This part holds a small worm in line beside its wheel, under the optical bench of an instrument. The worm's angle sets a wavelength, so it must not shift along its axis.

Datum: the worm's axis and the middle of its thread. Two ball bearings, 8 x 16 x 5 mm, sit with their centres 26.5 mm either side of the middle. The worm is 13.6 mm across its thread and is fitted from one end. The bench's flat underside lies 27 mm above the axis. M3 x 6 screws come down through its 3 mm plate, directly above the axis, 10 mm either side of the middle.

The wheel is 73.6 mm across and 6 mm thick. Its centre is 42 mm to one side, level with the worm. A coupling begins 30.5 mm from the middle.

When the drive runs into its end stop, the worm pushes along its axis with up to 100 N. Dry indoor air; 3,000 a year.

Two bearing seats must stay in line and take thrust, which a bent U of 3 mm galvanised steel does cheaply at this volume. The blank is laser-cut and bent twice, with 3 mm inside radii. Both seats are then drilled and reamed together, because bending alone would not line them up.

The seats are 16.03 mm, a close fit for bonding the bearings. They also let the 13.6 mm worm pass in from the end.

The cheeks are 26 mm wide, leaving 5 mm of steel round each seat. They stand 50 mm apart inside. The wheel reaches between them, and where it enters it is 45 mm wide, so it clears each cheek by over 2 mm.

The base has two tapped M3 holes. If one cheek took all 100 N, the moment at a screw would be 100 x 25.5 = 2,550 N mm. Over the drilled section that is 74 MPa, well below yield at about 140 MPa.

The part in FreeCAD (millimetres):

```python
"""Worm cradle. Z is the worm's axis, with 0 at the middle of its thread; Y points down, away from the bench."""

import FreeCAD as App
import Part
from FreeCAD import Vector

WALL = 3
BENCH_Z = 80
UNDER_Z = BENCH_Z - WALL
WORM_Z = 50
BEARING_D = 16
BRACKET_T = 3
CRADLE_W, CRADLE_L, CRADLE_BORE, CRADLE_HOLES = 26, 56, BEARING_D + 0.03, [(0, -10), (0, 10)]


def block(x0, x1, y0, y1, z0, z1):
    return Part.makeBox(x1 - x0, y1 - y0, z1 - z0, Vector(x0, y0, z0))


drop, half = UNDER_Z - WORM_Z, CRADLE_W / 2
channels = []
for inset in (0, BRACKET_T):
    channel = block(-half, half, inset - drop, half, inset - CRADLE_L / 2, CRADLE_L / 2 - inset)
    edges = [e for e in channel.Edges
             if abs(e.CenterOfMass.x) < 1e-6 and abs(e.CenterOfMass.y - (inset - drop)) < 1e-6]
    channels.append(channel.makeFillet(2 * BRACKET_T - inset, edges))

cradle = channels[0].cut(channels[1])
cradle = cradle.cut(Part.makeCylinder(CRADLE_BORE / 2, CRADLE_L, Vector(0, 0, -CRADLE_L / 2)))
for x, z in CRADLE_HOLES:
    cradle = cradle.cut(Part.makeCylinder(1.5, BRACKET_T, Vector(x, -drop, z), Vector(0, 1, 0)))

result = cradle.removeSplitter()
Part.show(result)
```
